This tray carries the running gear of a 520 g toy truck, indoors and through falls; 100,000 are needed a year. In mm left of the middle (x), behind the front axle (y) and above the floor (z): steering knuckles turn on 3 mm pins at x ±20, y 0, their 40 mm tyres start at x 25, and a tie rod at y −12, with end plates from x ±17, must stop after 4.5 each way. Axles of 2.5 mm lie at z 20, y 103 (free to rise 2.6) and y 147, the latter with a gear 18.7 across at x 11 to 14; motors of 20 × 15 × 25 lie at z 24, lengthwise from y −6 and across at y 116; three AAA cells, changed from below, fill y 33.5 to 84; the deck is fixed at x ±17.2, y 91.5 and 181.5, the cab at (0, 26.5) and (±17.2, −39.5). The tray also carries two gears on 2 mm pins at z 24, y 124.7 and 135.7, a 12 × 6 switch at (−9, 135), a 27 mm speaker at (0, 171), a receiver board at z 33.5 with screws at (±16.5, 58.8), and a 6 mm trim knob at (0, −24.6). Screws hold the gear cover at (0, 96.5) and (±18.6, 159), the steering cover at (0, −32) and (±14, 11), and the battery door at (0, 89.5).

Motors and axles should drop in from above, so their seats are slots that open upward. The axle slots are 2.7 mm wide, and the middle axle can rise in its own. I mould the tray in ABS with 1.5 mm walls, which takes knocks and thread-forming screws.

It is 45 mm wide at the rear. At 22° of lock the tyre's inner edge swings in to about x 18, so the front narrows to x ±12.5. Those walls also stop the tie rod's plates: 17 − 12.5 = 4.5 mm.

The axle gear reaches down to z 10.7, below the floor at 13.5, so a trough drops to 8.4 around it. The battery well opens downward, and lips on its end walls carry the contacts. Ribs there let only a cell's plus pip reach its leaf. A boss behind the well takes a brass insert for the door's screw.

CAD program (CadQuery, mm):

```python
"""Chassis."""

from math import asin, cos, hypot, radians, tan
import cadquery as cq

WALL, DRAFT, DEEP = 1.5, 1, 0.6  # DEEP: the draft of ribs, bosses and bores
BOSS, PILOT, CLEAR = 5.4, 2.1, 2.9  # for 2.6 mm screws
S_BOSS = 4.8
S_PILOT = 1.85
SIDES = (-1, 1)
AXLE_Z, MID_Y, REAR_Y, AXLE_D = 20, 103, 147, 2.5
FLOOR, NECK_TOP, TOP = 13.5, 25, 33
INSIDE = FLOOR + WALL
HALF, NECK, NOSE, TAIL = 22.5, 12.5, -38, 187
WELL_X, WELL_Y, WELL_TOP, LIP_TOP = 16.6, (33.5, 84), 27.7, 30.7  # for 3 AAA cells (IEC R03)
CELL_PITCH = 10.9
CELL_Y = sum(WELL_Y) / 2
CELL_Z = 20.5
SADDLE = 14
CELLS = [(-CELL_PITCH, 1), (0, -1), (CELL_PITCH, 1)]  # each cell's place, and the way its plus end points
TONGUES = (-CELL_PITCH, CELL_PITCH)
TONGUE_W = 8
NOTCH_Y = WELL_Y[0] - WALL - 0.4
CAB_SCREW, DOOR_SCREW, FRONT_SCREWS = (0, 26.5), (0, 89.5), [(s * 17.2, -39.5) for s in SIDES]
INSERT_D, INSERT_L, INSERT_TOP = 3.5, 4, FLOOR + 9  # the door screw's heat-set insert
DECK_SCREWS = [(s * 17.2, y) for s in SIDES for y in (91.5, 181.5)]
COVER_SCREWS = [(0, 96.5), (-18.6, 159), (18.6, 159)]
BOARD_Y = CELL_Y
BOARD_Z = 33.5
BOARD_SCREW_X = 16.5
SWITCH, SPEAKER = (-9, 135), (0, 171)
MODULE = 0.5
PINION = 8
STAGE = 12
GEARS = (26, 32, 36)
MOTOR_Z = 24
MOTOR_X = 6.9
GEAR_X = 10.5
GEAR_L = 8.5
CENTRES = [MODULE * (driver + count) / 2 for driver, count in zip((PINION, STAGE, STAGE), GEARS)]
DIP = asin((MOTOR_Z - AXLE_Z) / CENTRES[2])
GEAR2_Y = REAR_Y - CENTRES[2] * cos(DIP)
GEAR1_Y = GEAR2_Y - CENTRES[1]
MOTOR_Y = GEAR1_Y - CENTRES[0]
KINGPIN_X = 20
ARM = 12
STEER_Y = -6
POST_Y = -32
STEER_SCREWS = [(0, POST_Y), (-14, 11), (14, 11)]
WIRE = 0.45
SPRING_Z = INSIDE + 1.3
TRIM_Y = -24.6
TRIM_D = 6
BUMPER_Y = -48
CAB_LUG = 35
CAB_SEAT = CAB_LUG - 1.2  # under the head of the cab's screw
VENT_X = 27.3
VENT_Z = 23.6


def from_wide_end(z0, z1, draft):
    """Start and end heights, wide end first, and how much the outline grows at the start."""
    if draft >= 0:
        return z0, z1, 0
    return z1, z0, abs(z1 - z0) * tan(radians(-draft))


def block(x0, x1, y0, y1, z0, z1, draft=DRAFT):
    """A rectangle at z0, extruded to z1 and narrowing by the draft."""
    start, end, grow = from_wide_end(z0, z1, draft)
    return (
        cq.Workplane("XY", origin=((x0 + x1) / 2, (y0 + y1) / 2, start))
        .rect(abs(x1 - x0) + 2 * grow, abs(y1 - y0) + 2 * grow)
        .extrude(end - start, taper=abs(draft))
    )


def discs(d, places, z0, z1, draft=0):
    """Circles at z0, extruded to z1 and narrowing by the draft."""
    start, end, grow = from_wide_end(z0, z1, draft)
    return (
        cq.Workplane("XY", origin=(0, 0, start))
        .pushPoints(places)
        .circle(d / 2 + grow)
        .extrude(end - start, taper=abs(draft))
    )


def hull(by, z0, z1):
    """The chassis' plan, inset, extruded from z0 to z1 and narrowing: a neck and a body with slanted shoulders."""
    slope = (30 - 24) / (HALF - NECK)
    apex = 24 - slope * NECK + by * hypot(1, slope)
    x, shoulder = HALF - by, apex + slope * (HALF - by)
    outline = (
        cq.Sketch()
        .polygon([(0, apex), (x, shoulder), (x, TAIL - by), (-x, TAIL - by), (-x, shoulder), (0, apex)])
        .vertices(">X or <X")
        .fillet(3 - by)
    )
    body = cq.Workplane("XY", origin=(0, 0, z0)).placeSketch(outline).extrude(z1 - z0, taper=DEEP)
    return body.union(block(by - NECK, NECK - by, NOSE + by, 40, z0, z1, DEEP))


def bosses(part, places, root, tip, depth, d=BOSS, pilot=PILOT):
    """Screw bosses that stand on z = root."""
    return part.union(discs(d, places, tip, root, -DEEP)).cut(discs(pilot, places, tip, tip - depth, DEEP))


def seat(plane, origin, d, length):
    """A slot, open upward, for a shaft of diameter d."""
    flare = 16 * tan(radians(DRAFT))
    return (
        cq.Workplane(plane, origin=origin)
        .moveTo(-d / 2, 0)
        .threePointArc((0, -d / 2), (d / 2, 0))
        .lineTo(d / 2 + flare, 16)
        .lineTo(-d / 2 - flare, 16)
        .close()
        .extrude(length)
    )


front, rear = WELL_Y
p = hull(0, FLOOR, TOP).cut(hull(WALL, TOP, INSIDE))
p = p.cut(block(-20, 20, NOSE - 2, 23, TOP, NECK_TOP))

# Front beam, whose tabs show in the bumper's slots
p = p.union(block(-NECK - 0.3, NECK + 0.3, NOSE - 0.5, NOSE + 1, VENT_Z + 1.1, FLOOR))
half = [
    (NECK + 0.3, NOSE + 1),
    (VENT_X + 5, NOSE - 1),
    (VENT_X + 5, BUMPER_Y + 0.4),
    (VENT_X - 5, BUMPER_Y + 0.4),
    (VENT_X - 5, -44),
]
beam = (
    cq.Workplane("XY", origin=(0, 0, VENT_Z - 1.1))
    .polyline(half + [(-x, y) for x, y in reversed(half)])
    .close()
    .extrude(2.2)
    .edges("|Z")
    .edges("<Y")
    .fillet(1)
)
p = p.union(beam).union(discs(8.2, FRONT_SCREWS, CAB_LUG, VENT_Z - 1.1, -DEEP))

# Steering: kingpin ears, tie rod guide, spring seat, trim hole, cradle for a 130 motor
p = p.union(block(-KINGPIN_X - 3.3, KINGPIN_X + 3.3, -3.3, 3.3, FLOOR, INSIDE, 0).edges("|Z").fillet(3.2))
p = p.cut(discs(3.2, [(-KINGPIN_X, 0), (KINGPIN_X, 0)], FLOOR, INSIDE))
p = p.cut(block(-20, 20, -ARM - 3.15, -ARM + 3.15, INSIDE, TOP, -DEEP))
p = p.union(block(-3.8, 3.8, POST_Y - 0.6, POST_Y + 0.6, INSIDE, SPRING_Z - WIRE / 2, 0))
p = p.cut(discs(TRIM_D + 0.2, [(0, TRIM_Y)], FLOOR, INSIDE))
for y, d in ((STEER_Y - 0.8, 6.2), (STEER_Y + 25.8, 10.2)):
    p = p.union(block(-11.5, 11.5, y - 0.7, y + 0.7, INSIDE, NECK_TOP, DEEP))
    p = p.cut(seat("XZ", (0, y + 0.8, MOTOR_Z), d, 1.6))
for y in (STEER_Y + 4, STEER_Y + 18):
    p = p.union(block(-6, 6, y, y + 1.2, INSIDE, MOTOR_Z - 7.5, 0))
p = bosses(p, STEER_SCREWS, FLOOR, NECK_TOP, 8, S_BOSS + 0.2, S_PILOT)

# Battery well with lips for the contacts, and screw towers
p = p.union(block(-WELL_X - WALL, WELL_X + WALL, front - WALL, rear + WALL, WELL_TOP, INSIDE, -DEEP))
for y in (front - WALL, rear):
    p = p.union(block(-15, 15, y, y + WALL, WELL_TOP, LIP_TOP, 0))
p = p.union(discs(8.2, DECK_SCREWS, TOP, INSIDE, -DEEP))
p = p.union(discs(8.2, [CAB_SCREW], CAB_LUG, INSIDE, -DEEP))
p = bosses(p, COVER_SCREWS, INSIDE, TOP, 8)
p = bosses(p, [(s * BOARD_SCREW_X, BOARD_Y) for s in SIDES], INSIDE, BOARD_Z, 6.4, S_BOSS, S_PILOT)

# What is hollow from below: battery well, door notches and screw towers
p = p.cut(block(-WELL_X, WELL_X, front, rear, WELL_TOP - WALL, FLOOR, -DEEP))
for x in TONGUES:
    p = p.cut(block(x - TONGUE_W / 2 - 0.3, x + TONGUE_W / 2 + 0.3, NOTCH_Y, front + 1, FLOOR, INSIDE + 1.6, 3))
p = p.cut(discs(5.2, DECK_SCREWS, TOP - WALL, FLOOR, -DEEP))
p = p.cut(discs(5.2, [CAB_SCREW, *FRONT_SCREWS], CAB_SEAT, FLOOR, -DEEP))
p = p.cut(discs(3, COVER_SCREWS, FLOOR, TOP - 9.5, DEEP))
p = p.cut(discs(CLEAR, [CAB_SCREW, *FRONT_SCREWS, *DECK_SCREWS], TOP - WALL, CAB_LUG))

for x, s in CELLS:  # windows for leaf and spring, ribs that let only the plus pip reach its leaf, and polarity marks
    minus, plus = WELL_Y[::s]
    p = p.cut(block(x - 3, x + 3, minus, minus + s * 9, WELL_TOP - WALL, WELL_TOP, 0))
    p = p.cut(block(x - 3, x + 3, plus, plus - s * 2, WELL_TOP - WALL, WELL_TOP, 0))
    for k in SIDES:
        p = p.union(block(x + k * 3, x + k * 4.5, plus + s * 0.5, plus - s * 0.85, WELL_TOP - 1, CELL_Z - 3, DEEP))
    mark_top = WELL_TOP - WALL
    for k in SIDES:
        y = CELL_Y + k * 8
        p = p.union(block(x - 2.5, x + 2.5, y - 0.6, y + 0.6, mark_top, mark_top - 0.3, 0))
    y = CELL_Y + s * 8
    p = p.union(block(x - 0.6, x + 0.6, y - 2.5, y + 2.5, mark_top, mark_top - 0.3, 0))

for s in SIDES:
    y = CELL_Y + s * SADDLE
    cells = (
        cq.Workplane("XZ", origin=(0, y + 0.75, 0))
        .pushPoints([(x, CELL_Z) for x, _ in CELLS])
        .circle(10.6 / 2)
        .extrude(1.5)
    )
    p = p.union(block(-WELL_X - 0.5, WELL_X + 0.5, y - 0.75, y + 0.75, CELL_Z + 2.4, WELL_TOP - 1, 0).cut(cells))
    p = p.union(block(s * (BOARD_SCREW_X + 1.5), s * 21.5, BOARD_Y - 0.7, BOARD_Y + 0.7, INSIDE, TOP, DEEP))
    p = p.union(block(-3, 3, BOARD_Y + s * 12 - 0.7, BOARD_Y + s * 12 + 0.7, WELL_TOP, BOARD_Z))

# Boss for the door screw's insert, which is set from above
p = p.union(discs(2 * INSERT_D + 0.2, [DOOR_SCREW], INSERT_TOP, INSIDE, -DEEP))
p = p.union(block(-1.5, 1.5, rear + 1, COVER_SCREWS[0][1] - 2, INSERT_TOP, INSIDE, -DEEP))
p = p.cut(discs(INSERT_D, [DOOR_SCREW], INSERT_TOP, INSERT_TOP - INSERT_L - 1))
p = p.cut(discs(CLEAR, [DOOR_SCREW], FLOOR, INSERT_TOP))

# Gearbox: cradle for a 130 motor, pin seats, sump and axle seats
p = p.union(block(MOTOR_X + 0.1, MOTOR_X + 1.5, MOTOR_Y - 8, GEAR2_Y + 2.8, INSIDE, MOTOR_Z + 1.1, DEEP))
for y, top in ((MOTOR_Y - 5.7, MOTOR_Z + 1.1), (MOTOR_Y, MOTOR_Z - 5), (MOTOR_Y + 5.7, MOTOR_Z + 1.1)):
    p = p.union(block(-21.5, MOTOR_X - 25.1, y - 0.7, y + 0.7, INSIDE, top, DEEP))
p = p.cut(seat("YZ", (MOTOR_X, MOTOR_Y, MOTOR_Z), 6.2, 2))
for x in (-13, 1):
    p = p.union(block(x, x + 1.2, MOTOR_Y - 6, MOTOR_Y + 6, INSIDE, MOTOR_Z - 7.5, 0))
for y in (GEAR1_Y, GEAR2_Y):
    for x0, x1 in ((MOTOR_X + 1, GEAR_X - 0.4), (GEAR_X + GEAR_L + 0.4, 21.5)):
        p = p.union(block(x0, x1, y - 2.6, y + 2.6, INSIDE, MOTOR_Z + 1.1, DEEP))
    pin = (MOTOR_X + 1.6, y, MOTOR_Z)
    p = p.cut(seat("YZ", pin, 2.1, 21 - pin[0]))
    p = p.cut(
        cq.Workplane("YZ", origin=pin)
        .polyline([(1, 0.6), (1.6, 1.2), (-1.6, 1.2), (-1, 0.6)])
        .close()
        .extrude(21 - pin[0])
    )
p = p.union(block(GEAR_X - 1.5, GEAR_X + 6.5, REAR_Y - 10.9, REAR_Y + 10.9, FLOOR, 8.4))
p = p.cut(block(GEAR_X, GEAR_X + 5, REAR_Y - 9.4, REAR_Y + 9.4, INSIDE, 9.9))
for y in (MID_Y, REAR_Y):
    p = p.cut(seat("YZ", (-HALF, y, AXLE_Z), AXLE_D + 0.2, 2 * HALF))
lead_in = (  # the axle gear rolls into mesh from behind
    cq.Workplane("YZ", origin=(-HALF, REAR_Y, AXLE_Z))
    .polyline([(0, 0), (AXLE_D / 2 + 0.1, 0), (3.2, 2.6), (3.5, 16), (0, 16)])
    .close()
    .extrude(2 * HALF)
)
p = p.cut(lead_in)

# Switch pocket, speaker seat and sound holes
x, y = SWITCH
p = p.union(
    block(x - 7.4, x + 7.4, y - 4.4, y + 4.4, INSIDE, INSIDE + 3, 0)
    .cut(block(x - 6.1, x + 6.1, y - 3.1, y + 3.1, INSIDE, INSIDE + 3, 0))
)
p = p.cut(block(x - 3.4, x + 3.4, y - 1.8, y + 1.8, FLOOR, INSIDE, 0))
p = p.union(cq.Workplane("XY", origin=(*SPEAKER, INSIDE)).circle(29.8 / 2).circle(27.3 / 2).extrude(2.5))
p = p.cut(discs(2.5, [SPEAKER], FLOOR, INSIDE))
p = p.cut(
    cq.Workplane("XY", origin=(*SPEAKER, FLOOR)).polarArray(6.5, 0, 360, 6).circle(2.5 / 2).extrude(WALL)
)

result = p
```
